A pool robot full of plastic and trapped air barely sinks. Weights in two pockets of its tray, one on each side, hold it down.

- Each pocket is 120.6 x 32.6 mm with 4.3 mm corners, and 12.8 mm high under its cover.
- Two equal weights lie on each other in a pocket, and together they must weigh at least 320 g.
- The cover has ribs that take up 0.8 mm of height and melt down as it is welded, so thickness may vary a little.
- The pocket is welded shut and stays dry; before that the weights lie in stores for weeks.
- No load but their own weight.
- They must be as cheap as possible, at 400,000 a year.

A pocket holds 50 cm³, so 320 g needs a density of at least 6.4 g/cm³, and steel is the cheapest material that will do. Since the pocket is sealed, plain S235 is enough and stainless would be wasted.

A plate of 120 × 32 × 6 mm weighs 180 g, so a pair gives 360 g. It has 0.3 mm of room all round and drops in by hand. Two plates fill 12 mm and leave the last 0.8 to the cover's ribs.

It is blanked from strip in one stroke. The edge is 297 mm long, so at about 300 MPa in shear the press needs 297 × 6 × 300 = 535 kN. A single plate 12 mm thick would need twice that.

The corners have a radius of 4 mm to match the pocket. Tumbling takes off the burr, and a thin zinc coat keeps rust away until the cover is on.

The model, in FreeCAD:

```python
"""Ballast plate."""

import FreeCAD as App
import Part
from FreeCAD import Vector

BALLAST = (120, 32, 6)
BALLAST_R = 4


def make_ballast_plate():
    length, width, thickness = BALLAST
    plate = Part.makeBox(length, width, thickness, Vector(-length / 2, -width / 2, 0))
    corners = [
        e for e in plate.Edges
        if abs(e.BoundBox.ZLength - thickness) < 0.01
    ]
    return plate.makeFillet(BALLAST_R, corners)


result = make_ballast_plate()
Part.show(result)
```
